- Needed: 900 a year, six for each pipe crawler.
- Job: carries one wheel's axle through the hull's side wall and keeps water out. It should come out as a unit with its axle.
- Distances run outward from the vehicle's centre plane.
- Hull wall: from 35 to 47, bore 34. Three M3 threads on a 41 circle in its outer face.
- Axle: 12 in diameter up to a shoulder at 58, then a 15 seal land. A gear's hub ends at 35.5.
- Two ball bearings 12 × 28 × 8: one against the gear's hub, one against the shoulder. One shaft seal 15 × 28 × 7 outside them.
- Wheel: its hollow, 52 in diameter, starts at 56.5 and ends at a web at 67.
- Load, when two wheels carry the vehicle: 75 N up on the tyre at 64; in the narrowest pipe, 75 N up and 84 N inward on its edge at 74.5, 44.5 below the axle.
- Sewage and grit outside, IP68.

The bearings' places follow from the axle: 35.5 to 43.5 and 50 to 58. With 14.5 between their middles, 75 N at the tyre puts 75 × 24.5 / 14.5 = 127 N on the outer one. The narrowest pipe puts about 150 N on the inner one. Both are little for their size.

The housing is turned from 6061-T6 in two set-ups. A land of 23 bore between the two 28 seats stops both outer rings, and the seal shares the outer seat.

The spigot is 33.96 in the hull's 34 bore. Its O-ring groove lies over the land, where 4.3 mm of wall remains under it. Over a bearing seat that would be 1.8.

The flange is 48 across and 4 thick, and takes three M3 screws. Their heads clear the barrel by 0.75. The barrel ends at 66, 1 mm short of the wheel's web, so the seal sits well inside the wheel's hollow.

CAD program (build123d, mm):

```python
"""Axle housing."""

import math
from build123d import *

CLEAR = {1.6: 1.8, 2: 2.3, 2.5: 2.8, 3: 3.4, 4: 4.5, 5: 5.5}
SLIP = 0.02
PRESS = 0.01  # by which a bearing's seat is tight
SEAL_W = 2
HULL_HALF = 47
BAY_HALF = 35
AXLE_BEARINGS, HOUSING_D, HOUSING_END, HOUSING_SCREW_R = (35.5, 50), 34, 66, 20.5
Z = Vector(0, 0, 1)
BASE = (Align.CENTER, Align.CENTER, Align.MIN)
CUT = Mode.SUBTRACT


def polar(r, degrees):
    return r * math.cos(math.radians(degrees)), r * math.sin(math.radians(degrees))


def ring_of(r, count, phase=0):
    return [polar(r, phase + 360 * k / count) for k in range(count)]


def outline(*corners):
    """A polygon; a corner's third number is its radius."""
    with BuildSketch() as sketch:
        with BuildLine():
            Polyline(*[c[:2] for c in corners], close=True)
        make_face()
        for c in corners:
            if len(c) > 2:
                fillet(sketch.vertices().sort_by_distance((*c[:2], 0))[0], c[2])
    return Sketch([f if f.normal_at().Z > 0 else -f for f in sketch.faces()])


def turned(*corners, mode=Mode.ADD, plane=Plane.XY):
    """Revolves (diameter, z) corners about the plane's normal; a corner's third number is its chamfer."""
    points = []
    for before, c, after in zip(corners[-1:] + corners[:-1], corners, corners[1:] + corners[:1]):
        here = Vector(c[0] / 2, c[1])
        points += [tuple(here + (Vector(n[0] / 2, n[1]) - here).normalized() * c[2])[:2] for n in (before, after)] if len(c) > 2 else [(here.X, here.Y)]
    revolve(plane * (Plane.XZ * outline(*points)), Axis(plane.origin, plane.z_dir), mode=mode)


def holes(points, along, *steps, sink=0):
    """Holes from those points: steps of (diameter, depth), and a 90 degree countersink of diameter sink."""
    with Locations(*[Plane(p, z_dir=along) for p in points]):
        for d, depth in steps:
            Cylinder(d / 2, depth, align=BASE, mode=CUT)
        if sink:
            Cone(sink / 2, steps[0][0] / 2, (sink - steps[0][0]) / 2, align=BASE, mode=CUT)


def housing_screws():
    return ring_of(HOUSING_SCREW_R, 3, 90)


d, seat, inner, outer = HOUSING_D - 2 * SLIP, 28 - PRESS, AXLE_BEARINGS[0] + 8, AXLE_BEARINGS[1]
with BuildPart() as housing:
    turned((seat, BAY_HALF, 0.4), (d, BAY_HALF, 0.8), (d, 43.8), (d - 2.3, 43.8), (d - 2.3, 43.8 + SEAL_W), (d, 43.8 + SEAL_W), (d, HULL_HALF), (48, HULL_HALF), (48, 51, 0.5), (HOUSING_D, 51),
           (HOUSING_D, HOUSING_END, 0.5), (seat, HOUSING_END, 0.6), (seat, outer), (23, outer), (23, inner), (seat, inner))
    holes([(u, v, 51) for u, v in housing_screws()], -Z, (CLEAR[3], 4))

result = housing.part
```
